A welding torch hangs beside a robot's flange on this part, which also houses the keypad for teaching. Origin: the flange's axis on the adapter's underside; x toward the torch, z up.

- Adapter, at z = 0: four M4 screws at x 6 and 23, y ±7.5; two Ø3 dowels at x 14.5, y ±8. The keypad's lead comes down at x 26.5, y 0.
- Flange screws: M6, driven from below once the part is on the adapter; the two beside it have Ø10.5 counterbores at x 17.7, y ±17.7, which must stay free.
- Torch mount, face at y = 0, the mount on the -y side: M6 screws from +y at (x, z) = (120.41, -100.07), (114.98, -120.36), (98.25, -105.52); Ø4 dowels at (108.82, -96.97), (104.09, -118.48).
- Torch housing, close below these screws and to be cleared: at y = 0 its top runs through about (x, z) = (114, -130), (123, -126), (134, -119).
- Keypad, placed where the guiding hand finds it: panel 104.5 x 22 x 3 with round ends, 1 mm gasket, six M2 screws at -33, 0 and 33 mm along and ±8 across from its centre; keys and their 94.5 x 10 board reach 13.6 mm below the panel's face, wiring below that.
- An M5 signal socket.
- Load: 100 N in any direction at the nozzle, x 52, z -444.
- Spatter and gloves. 500 a year.

A straight bar sloping at 55° joins the two interfaces and gives the keys a flat flank to lie in. It is milled from 6061, tumbled to break its edges, and anodised.

The section is 24 x 32 mm. The keypad's slot is 11 mm wide and 21 deep, which leaves 7.4 mm under the board for wiring and a 3 mm floor. Stepped recesses let the panel lie flush and squeeze the gasket to 0.8 mm. The gasket is 102.7 mm long and the slot 98.5, which gives a seat 2.1 mm wide at its two ends; a slot of 101.5 mm would leave only 0.6. The shorter slot takes the board with its corners rounded to 3 mm, and the lead's hole goes 28 mm deep to open well into it.

At the torch the bar thins to a tongue from y = 0 to 9, so the mount lies flat against it. The nozzle is about 340 mm away: 100 N across it twists the 37 x 9 mm tongue with 34 Nm, roughly 40 MPa before holes. The M6 heads are sunk 5.5 mm.

In the tongue the second dowel's hole is oblong, so the pair locates without binding. The bar's long edges have 2 mm chamfers for the hand.

The part in build123d (millimetres):

```python
"""Beam."""

from math import radians, sin, tan
from build123d import *

PITCH = {2: 0.4, 2.5: 0.45, 3: 0.5, 4: 0.7, 5: 0.8, 6: 1, 8: 1.25}
CLEAR = {2: 2.4, 2.5: 2.9, 3: 3.4, 4: 4.5, 5: 5.5, 6: 6.6, 8: 9}
DOWEL_PLAY, DOWEL_FLOAT = 0.02, 0.3  # the second dowel of a pair stands in an oblong hole: its play across, and its room each way along
BEAM_W, BEAM_H, BEAM_SLOPE, BEAM_X, BEAM_EDGE = 24, 32, 55, 12, 2
BEAM_SCREWS, BEAM_PINS, BEAM_LEAD_X = [(x, y) for x in (6, 23) for y in (-7.5, 7.5)], [(14.5, -8), (14.5, 8)], 26.5
KEYS = 6
KEY_FIRST = 35
KEY_PITCH = 16.5
PANEL_W = 22
PANEL_T = 3
PANEL_SCREW_V = 8
GASKET_W = 20.2
GASKET_FITTED = 0.8
KEY_SLOT = 11
SIGNAL_S = 62
SIGNAL_Y = -5
SIGNAL_SUNK = 4
TORCH_X, TORCH_Z, TORCH_TILT = 164, -119, 15
TONGUE_Y, TONGUE_X, TONGUE_Z, TONGUE_HOLES = 9, (-75, -38), (-23, 14), [(-47, 7), (-47, -14), (-67, -4)]
TONGUE_BLEND = 2
TONGUE_DOWEL = (4, 8)
TONGUE_PINS = [(-59, 7), (-58, -15)]


def outline(corners, plane=Plane.XY):
    """A closed sketch through corners (x, y); a third number rounds the corner, or chamfers it if negative."""
    ends = []
    for k, corner in enumerate(corners):
        here, size = Vector(*corner[:2]), corner[2] if len(corner) > 2 else 0
        back, on = ((Vector(*corners[i % len(corners)][:2]) - here).normalized() for i in (k - 1, k + 1))
        half = radians(back.get_angle(on)) / 2
        run = size / tan(half) if size > 0 else -size
        ends.append((here + back * run, here + (back + on).normalized() * (size / sin(half) - size) if size > 0 else None, here + on * run))
    with BuildSketch(plane) as sketch:
        with BuildLine():
            for (start, middle, end), following in zip(ends, ends[1:] + ends[:1]):
                if middle is not None:
                    ThreePointArc(start, middle, end)
                elif (end - start).length > 1e-6:
                    Line(start, end)
                if (following[0] - end).length > 1e-6:
                    Line(end, following[0])
        make_face()
    return sketch.sketch


def half_section(corners):
    """The sketch of a round piece, from corners (diameter, z)."""
    return outline([(c[0] / 2, *c[1:]) for c in corners], Plane.XZ)


def rectangle(u, v, plane=Plane.XY, corner=0):
    return outline([(u[0], v[0], corner), (u[1], v[0], corner), (u[1], v[1], corner), (u[0], v[1], corner)], plane)


def side(y):
    """The plane of (x, z) at y; it faces -y."""
    return Plane.XZ.offset(-y)


def facing(at, way):
    return Location(Plane(at, z_dir=way))


def Drilled(d, depth, blind=False, seat=None, sink=0, above=0, core=None):
    """A hole down -z: blind ones end in the drill's point; seat is a counterbore (d, depth), sink a countersink."""
    mouth = [(seat[0], above), (seat[0], -seat[1]), (d, -seat[1])] if seat else [(sink, above), *[(sink, 0)] * bool(above), (d, (d - sink) / 2)] if sink else [(d, above)]
    last, bottom = core or (d, depth)
    steps = [(d, -depth), *([(last, -depth), (last, -bottom)] if core else []), (0, -bottom - blind * last / 2 * tan(radians(20)))]
    return BasePartObject(Solid.revolve(half_section([(0, above), *mouth, *steps]).face(), 360, Axis.Z), mode=Mode.SUBTRACT)


def Tapped(m, depth, above=0):
    """A blind metric thread, with its core hole drilled two pitches deeper."""
    return Drilled(m, depth, blind=True, above=above, core=(round(m - PITCH[m], 1 if m > 3 else 2) + 0.05 * (m == 8), depth + round(2 * PITCH[m], 1)))


def dowel_depth(length):
    return length / 2 + 0.3


def DowelHole(d, length):
    """Reamed blind for one half of a dowel pin."""
    return Drilled(d, dowel_depth(length), blind=True, core=(d - 0.2, length / 2 + 1.2))


def oblong(d, pair, up):
    """The sketch of the oblong hole for the second of a pair of dowels; it points at the first, in a face that looks along up."""
    first, second = map(Vector, pair)
    with BuildSketch(Plane(second, first - second, up)) as sketch:
        SlotCenterToCenter(2 * DOWEL_FLOAT, d + DOWEL_PLAY)
    return sketch.sketch


TORCH_ON_BRACKET = Pos(TORCH_X, 0, TORCH_Z) * Rot(0, TORCH_TILT, 0)
ALONG_BEAM = Pos(BEAM_X, 0, 0) * Rot(0, BEAM_SLOPE, 0) * Rot(-90, 0, 0)  # x down the beam, z out of its keyed side
KEY_S = [KEY_FIRST + k * KEY_PITCH for k in range(KEYS)]
KEY_MID, KEY_SPAN = (KEY_S[0] + KEY_S[-1]) / 2, KEY_S[-1] - KEY_S[0]
PANEL_SCREWS = [(s + KEY_PITCH / 2, way * PANEL_SCREW_V) for s in KEY_S[::2] for way in (-1, 1)]
PANEL_Z = BEAM_W / 2 - PANEL_T
KEY_RECESSES = [(PANEL_W + 0.6, PANEL_W + 0.6, PANEL_T), (GASKET_W + 0.3, GASKET_W + 0.3, PANEL_T + GASKET_FITTED), (PANEL_W - 6, KEY_SLOT, BEAM_W - 3)]  # panel on its ledge, gasket, keys; the last is short enough to leave the gasket a seat at its ends
SIGNAL_AT = ALONG_BEAM * facing((SIGNAL_S, -BEAM_H / 2, SIGNAL_Y), (0, -1, 0))


def beam_outline():
    """The side view of the beam, in the torch's x and z."""
    top = [(TORCH_ON_BRACKET.inverse() * Pos(BEAM_X + way * BEAM_H / 2 / sin(radians(BEAM_SLOPE)), 0, 0)).position for way in (-1, 1)]
    down = lambda p, z: p.X + (p.Z - z) / tan(radians(BEAM_SLOPE - TORCH_TILT))
    (low, high), nose = TONGUE_Z, TONGUE_X[1]
    return [(top[0].X, top[0].Z), (down(top[0], low), low, 3), (nose - 9, low, 3), (nose, low + 9, 3), (nose, high, 3), (down(top[1], high), high, 8), (top[1].X, top[1].Z)]


def tongue_oblong():
    return TORCH_ON_BRACKET * oblong(TONGUE_DOWEL[0], [(x, 0, z) for x, z in TONGUE_PINS], (0, -1, 0))


with BuildPart() as part:
    extrude(TORCH_ON_BRACKET * outline(beam_outline(), side(0)), BEAM_W / 2, both=True)
    # the tongue that takes the torch mount
    for ys, blend in (((TONGUE_Y, BEAM_W), TONGUE_BLEND), ((-BEAM_W, 0), 0)):
        extrude(TORCH_ON_BRACKET * rectangle((TONGUE_X[0], 0), ys, corner=blend), 40, both=True, mode=Mode.SUBTRACT)
    with BuildSketch(Plane(ALONG_BEAM * Rot(0, 90, 0))):
        with GridLocations(BEAM_W, BEAM_H, 2, 2):
            RegularPolygon(BEAM_EDGE, 4)
    extrude(amount=160, both=True, mode=Mode.SUBTRACT)
    with Locations(*[TORCH_ON_BRACKET * facing((x, TONGUE_Y, z), (0, 1, 0)) for x, z in TONGUE_HOLES]):
        Drilled(CLEAR[6], TONGUE_Y, seat=(11, 5.5))
    with Locations(*[TORCH_ON_BRACKET * facing((x, 0, z), (0, -1, 0)) for x, z in TONGUE_PINS[:1]]):
        DowelHole(*TONGUE_DOWEL)
    extrude(tongue_oblong(), -dowel_depth(TONGUE_DOWEL[1]), mode=Mode.SUBTRACT)
    for length, width, depth in KEY_RECESSES:
        with BuildSketch(Plane(ALONG_BEAM * Pos(KEY_MID, 0, BEAM_W / 2))):
            SlotOverall(KEY_SPAN + length, width)
        extrude(amount=-depth, mode=Mode.SUBTRACT)
    with Locations(*[ALONG_BEAM * Pos(s, v, PANEL_Z - GASKET_FITTED) for s, v in PANEL_SCREWS]):
        Tapped(2, 5)
    with Locations(*BEAM_SCREWS):
        Tapped(4, 8)
    with Locations(*BEAM_PINS):
        Drilled(3, 5.5, blind=True, core=(2.8, 6.5))
    with Locations((BEAM_LEAD_X, 0)):
        Drilled(7, 28, blind=True)
    with Locations(SIGNAL_AT):
        Drilled(5, (BEAM_H - KEY_SLOT) / 2, seat=(8, SIGNAL_SUNK))

result = part.part
```
